Two of these couple a gripper's piston rod to its finger levers, so we need 1,000 a year. Each joins two hardened 3 mm pins, 6.8 mm apart, and turns on both.

Both ends sit in forks 3 mm high. From the first pin, the root of the rod's fork is 2.7 mm away, on the side opposite the link when the gripper is closed. At the second pin, the lever's fork has a sloping root that comes alongside the link in mid swing, 2.7 mm from its centre line. The link swings 67° on the rod each stroke, for 3 million cycles in grease, without seals. With both links sharing the load, it pushes with up to 411 N when worn and pulls with up to 208 N when new.

A flat plate is enough here, and the wear is all in the eyes. I laser-cut it from wear steel plate that is 450 HB as bought, so nothing has to be hardened or straightened later. The eyes are drilled and reamed to 3.03 mm.

The plate is 2.66 mm thick, which leaves 0.34 mm in the forks. Less the countersinks, 2.26 mm of each eye bears on its pin: 411 / (3 × 2.26) = 61 MPa. The ends have a 2.5 mm radius, 0.2 mm inside the rod fork's root. That leaves almost 1 mm of steel round the eye, or 208 / (2 × 0.98 × 2.66) = 40 MPa when it pulls.

Straight flanks would pass the lever's sloping root with only 0.2 mm. Hollow flanks of 10 mm radius narrow the middle to about 4.1 mm and add nearly 0.5 mm on each side.

The part in build123d (millimetres):

```python
"""Link."""

from math import sqrt
from build123d import *

MOUTH = 0.2
EDGE = 0.3  # edge breaks and lead-ins
PIN_D = 3
LINK_R, LINK_T = 2.5, 2.66  # the thickness is that of 12 gauge plate
LINK_L, LINK_WAIST_R = 6.8, 10  # the waist clears the rod and the fork's root
PIN_PLAY = 0.03
PIVOT_BORE_D = PIN_D + PIN_PLAY  # in the levers' bosses and the links' eyes


def turned(points, axis=Axis.Z):
    """A solid of revolution from (radius, length) corners."""
    with BuildPart(mode=Mode.PRIVATE) as solid:
        with BuildSketch(Plane.XZ if axis == Axis.Z else Plane.XY) as half:
            Polygon(*[(r, z) if axis == Axis.Z else (z, r) for r, z in points], align=None)
        revolve(half.sketch, axis)
    return solid.part


def through_hole(d, length, mouth=EDGE):
    """The room of a hole that is countersunk at both ends, centred on z = 0."""
    r, h = d / 2, length / 2
    return turned([(0, h), (r + mouth, h), (r, h - mouth), (r, mouth - h), (r + mouth, -h), (0, -h)])


def link_waist():
    """The centre of the upper hollow flank, and where that flank meets the first eye."""
    rise = sqrt((LINK_R + LINK_WAIST_R) ** 2 - (LINK_L / 2) ** 2)
    share = LINK_R / (LINK_R + LINK_WAIST_R)
    return (LINK_L / 2, rise), (share * LINK_L / 2, share * rise)


_, (x, y) = link_waist()
eye = through_hole(PIVOT_BORE_D, LINK_T, MOUTH)
with BuildPart() as link:
    with BuildSketch():
        with BuildLine():
            ThreePointArc((x, y), (-LINK_R, 0), (x, -y))
            RadiusArc((x, -y), (LINK_L - x, -y), LINK_WAIST_R)
            ThreePointArc((LINK_L - x, -y), (LINK_L + LINK_R, 0), (LINK_L - x, y))
            RadiusArc((LINK_L - x, y), (x, y), LINK_WAIST_R)
        make_face()
    extrude(amount=LINK_T / 2, both=True)
    with Locations((0, 0), (LINK_L, 0)):
        add(eye, mode=Mode.SUBTRACT)

result = link.part
```
